- Hinge pin between the body and the moving handle of a hand riveter.
- Datum: outer face of one body wall, z = 0; the other outer face is at z = -24.
- Body: cast aluminium, yield about 160 MPa, walls 3.4 mm thick at the pin, with 8 mm holes.
- Handle: two hardened steel cheeks, 2.5 mm each, 16 mm over their outsides, also with 8 mm holes. It swings about 31° at each squeeze.
- Load across the pin: 4.84 kN in normal work, 7 kN at worst, shared by both sides.
- Far end: kept by a bought E-clip, DIN 6799 size 6, 0.7 mm thick, for a 6 mm groove.
- The tool works inside channels, so the pin with its clip may measure 32 mm overall.
- Fitted from one side in a single push; damp surroundings; 100,000 a year.

The aluminium decides the diameter, not the pin. At 7 kN a 6 mm pin would press on the walls with 7,000 / (2 × 3.4 × 6) = 172 MPa, over their yield. At 7.85 mm it is 131 MPa. The pin itself bends by only about 260 MPa at that load.

The shank has 0.15 mm of play in its holes, so it needs no grinding. It is cold headed from 23MnB4, hardened against wear and nickel plated against damp. Only the clip's groove is cut on the lathe.

The head is 11.2 mm across and 1.5 mm high, enough to keep the pin from passing through. The groove starts 24.4 mm under the head, which leaves 0.4 mm of end play over the walls, and is 0.75 mm wide for the 0.7 mm clip. With 1.5 mm of steel behind the groove, the pin is 28.2 mm long overall. A chamfered end finds the holes.

The part in CadQuery (millimetres):

```python
"""Pivot pin."""

import cadquery as cq

HEAD_HALF = 12
PIN_D = 7.85
PIN_HEAD_D = 11.2
PIN_HEAD = 1.5
CLIP_GROOVE = 6
GROOVE_WIDTH = 0.75
CLIP_PLAY = 0.4
PIN_END = 1.5
PIN_GRIP = 2 * HEAD_HALF + CLIP_PLAY
PIN_LENGTH = PIN_GRIP + GROOVE_WIDTH + PIN_END


def turned(profile):
    return cq.Workplane("XZ").polyline(profile).close().revolve(360, (0, 0, 0), (0, 1, 0))


def pin_profile():
    """The pivot pin before it is grooved: the head's underside at z = 0."""
    shank, head = PIN_D / 2, PIN_HEAD_D / 2
    return [
        (0, -PIN_LENGTH),
        (shank - 0.5, -PIN_LENGTH),
        (shank, 0.5 - PIN_LENGTH),
        (shank, 0),
        (head, 0),
        (head, PIN_HEAD - 0.4),
        (head - 0.4, PIN_HEAD),
        (0, PIN_HEAD),
    ]


groove = (
    cq.Workplane("XY")
    .workplane(offset=-PIN_GRIP)
    .circle(PIN_D)
    .circle(CLIP_GROOVE / 2)
    .extrude(-GROOVE_WIDTH)
)
pin = turned(pin_profile()).cut(groove)

result = pin
```
